- Supports the glowing end of a moxa stick at a fixed height while the stick burns down.
- Datum: the burner's axis; z = 0 on the tops of three posts.
- Stick: 18 mm across, pressed down on the axis by a weight of 5 N.
- Posts: M3 threads on an 80 mm circle, 120° apart, first at 0°.
- Ash must fall away to a mesh about 15 mm below, and air must reach the ember from below.
- The ember glows at about 600 °C; the grate itself is expected to reach 400 °C. The posts should stay much cooler.
- Cleaned of ash and tar by hand, so no sharp edges.
- One in each burner, 60 a year.

The piece must hold 5 N at 400 °C, let ash and air through, and pass little heat to its posts. All of that can be had in one flat sheet: stainless 304, 1.52 mm thick, laser cut and then tumbled to dull the edges. It needs no coating, which would burn off.

The middle is a 26 mm disc, so the 18 mm stick has 4 mm to spare all round. Three slots of 4.5 mm, parted by 2 mm bars, let the ash drop and the air rise while the stick's end can't sink through.

Three arms, only 4 mm wide, reach out to the posts. They are long and thin to slow the heat. Each carries 1.67 N; at the disc's edge that bends it with 1.67 x 27 = 45 N mm, or 45 / 1.54 = 29 MPa, which 304 still bears when hot.

The arms end in 8 mm eyes with 3.4 mm holes. The 0.2 mm of play on each side takes up most of the hot grate's growth, which is 40 x 0.000017 x 380 = 0.26 mm at most.

CAD program (FreeCAD, mm):

```python
"""Ember grate."""

import math
import FreeCAD as App
import Part
from FreeCAD import Vector

M3_FREE = 3.4
GRATE_PCD = 80
GRATE_T = 1.52


def arm(width, eye, thickness):
    """An arm along +x from the centre, with a round eye at its end."""
    x, y = GRATE_PCD / 2, width / 2
    neck = x - math.sqrt(eye ** 2 - y ** 2)
    a, b, c, d = Vector(0, -y, 0), Vector(neck, -y, 0), Vector(neck, y, 0), Vector(0, y, 0)
    outline = Part.Wire([
        Part.LineSegment(a, b).toShape(),
        Part.Arc(b, Vector(x + eye, 0, 0), c).toShape(),
        Part.LineSegment(c, d).toShape(),
        Part.LineSegment(d, a).toShape(),
    ])
    return Part.Face(outline).extrude(Vector(0, 0, thickness))


def slot(y, length, width, thickness):
    """A cutter for a slot along x, with its overall length."""
    r = width / 2
    x = length / 2 - r
    a, b, c, d = Vector(-x, y - r, -1), Vector(x, y - r, -1), Vector(x, y + r, -1), Vector(-x, y + r, -1)
    outline = Part.Wire([
        Part.LineSegment(a, b).toShape(),
        Part.Arc(b, Vector(x + r, y, -1), c).toShape(),
        Part.LineSegment(c, d).toShape(),
        Part.Arc(d, Vector(-x - r, y, -1), a).toShape(),
    ])
    return Part.Face(outline).extrude(Vector(0, 0, thickness + 2))


def ember_grate_flat(thickness):
    """The ember rests on its slotted middle, and the ash falls through."""
    centre, axis = Vector(0, 0, 0), Vector(0, 0, 1)
    spoke = arm(4, 4, thickness)
    hole = Part.makeCylinder(M3_FREE / 2, thickness + 2, Vector(GRATE_PCD / 2, 0, -1))
    angles = (0, 120, 240)

    flat = Part.makeCylinder(13, thickness)
    flat = flat.multiFuse([spoke.rotated(centre, axis, angle) for angle in angles]).removeSplitter()

    cutters = [hole.rotated(centre, axis, angle) for angle in angles]
    for y, length in ((-6.5, 15), (0, 21), (6.5, 15)):
        cutters.append(slot(y, length, 4.5, thickness))
    return flat.cut(cutters)


thickness = GRATE_T
plate = ember_grate_flat(thickness)

result = plate
Part.show(result)
```
